- Frame round a motor driver's circuit board, between the motor's rear cap and a metal cover. It must insulate and stand a warm motor.
- Datum: centre of its underside, z up.
- Rear cap below: 42.3 square, corners cut 3.5. At (15.5, -15.5) and (-15.5, 15.5) it has round wells, 5.9 across at the bottom and 6.4 at the top, with screw heads 1.1 below its top.
- Board: 38 square, 1.6 thick, underside at z 1.5, parts on both sides. It has 2.6 holes over those wells and 3.2 holes at the other two corners of the 31 mm square, where M3 screws pass.
- A socket under the board, 8.4 x 2.4 and 4.3 high, centred on (0, 16), slides 3.2 mm onto four fixed pins; the board must be in line before they meet, within the 0.5 that the socket's funnels catch.
- Cover: flange 38.8 square, its top at z 6.5, to lie flush. Four posts under it press on the board round its corner holes; the two over the 2.6 holes have blind holes, 3.3 wide, up to z 5.
- Load: the clamp of two M3 screws at 0.3 N m.
- Yearly need: 2,000.

An insulating ring with pegs and shelves is a job for one simple mould. I choose PBT with 30% glass, which stays stiff on a warm motor.

The walls are about 1.5 thick with 0.5° draft, and the mouth is 39.3 wide, so the cover drops in with 0.25 all round. The floor is open apart from four corner shelves, 1.5 high, which carry the board where the screws clamp it. The parts under the board hang in the opening.

Two pegs, 2.4 in diameter, rise 3.3 above the shelves. They enter the board's holes just before the socket reaches its pins, which need 3.2, and hold the board in line there. Their tips are chamfered by only 0.1, so they keep their full width up to 3.2; there the board has 0.18 of play on the pegs and the housing 0.25 in the wells, 0.43 in all, and the funnels catch 0.5. A 0.3 chamfer would end the full width at 3.0 and leave 0.38 + 0.25 = 0.63 at 3.2. Under them, spigots 0.8 long and 5.9 wide drop into the cap's wells and place the housing on the motor, still 0.3 above the screw heads. Pegs, spigots and holes all lie along the mould's opening direction, so it needs no slides.

CAD program (CadQuery, mm):

```python
"""Driver housing."""

from math import radians, sqrt, tan
import cadquery as cq

PEG_LEAD_IN = 0.1  # small, so that the pegs hold the board in line before the socket meets its pins
HOUSING_H = 6.5
FRAME, FRAME_CORNER, FRAME_BLEND, BOLT = 42.3, 3.5, 1.5, 31 / 2
BOLTS = [(sx * BOLT, sy * BOLT) for sx in (1, -1) for sy in (1, -1)]
LONG_BOLTS = [(x, y) for x, y in BOLTS if x == y]
SHORT_BOLTS = [(x, y) for x, y in BOLTS if x != y]
DRAFT = 1.5
TIE_HOLE_D = 3.3
WALL, MOULD_DRAFT, HOUSING_EDGE = 1.5, 0.5, 0.4
SHELF_H, SHELF_FROM, PEG_D, PEG_H, PLUG_IN_D, PLUG_IN_H = 1.5, 12, 2.4, 3.3, 5.9, 0.8
BOARD_W = 38


def slope(height, angle):
    return height * tan(radians(angle))


def cut_square(width, corner, blend=0):
    """A square with its corners cut at 45 degrees."""
    outline = cq.Sketch().rect(width, width).vertices().chamfer(corner).reset()
    if blend:
        outline = outline.vertices().fillet(blend).reset()
    return outline


inside = FRAME - 2 * WALL
housing = (
    cq.Workplane("XY")
    .placeSketch(cut_square(FRAME, FRAME_CORNER, blend=FRAME_BLEND))
    .extrude(HOUSING_H, taper=MOULD_DRAFT)
    .faces(">Z")
    .edges()
    .fillet(HOUSING_EDGE)
)
pocket = (
    cq.Workplane("XY", origin=(0, 0, HOUSING_H))
    .placeSketch(cut_square(inside, FRAME_CORNER - WALL * (2 - sqrt(2))))
    .extrude(SHELF_H - HOUSING_H, taper=MOULD_DRAFT)
)
housing = (
    housing.cut(pocket)
    .edges()
    .filter(lambda e: abs(e.Center().z - SHELF_H) < 1e-3)
    .fillet(HOUSING_EDGE)
)

# The floor is open, but for shelves that carry the board in the corners
opening = (
    cq.Sketch()
    .rect(2 * SHELF_FROM, BOARD_W)
    .rect(BOARD_W, 2 * SHELF_FROM)
    .clean()
    .vertices()
    .fillet(2)
    .reset()
)
housing = housing.cut(
    cq.Workplane("XY", origin=(0, 0, SHELF_H))
    .placeSketch(opening)
    .extrude(-HOUSING_H, taper=2 * MOULD_DRAFT)
)

# Pegs for the board's two smaller holes; the spigots under them sit in the rear cap's screw wells
peg = (
    cq.Workplane(obj=cq.Solid.makeCone(PEG_D / 2, PEG_D / 2 - slope(PEG_H, DRAFT), PEG_H))
    .faces(">Z")
    .edges()
    .chamfer(PEG_LEAD_IN)
)
spigot = cq.Workplane(
    obj=cq.Solid.makeCone(PLUG_IN_D / 2 - slope(PLUG_IN_H, 10), PLUG_IN_D / 2, PLUG_IN_H)
)
for x, y in SHORT_BOLTS:
    housing = housing.union(peg.translate((x, y, SHELF_H)))
    housing = housing.union(spigot.translate((x, y, -PLUG_IN_H)))

tie_hole = cq.Workplane(
    obj=cq.Solid.makeCone(TIE_HOLE_D / 2, TIE_HOLE_D / 2 + slope(SHELF_H, DRAFT), SHELF_H)
)
for x, y in LONG_BOLTS:
    housing = housing.cut(tie_hole.translate((x, y, 0)))

result = housing
```
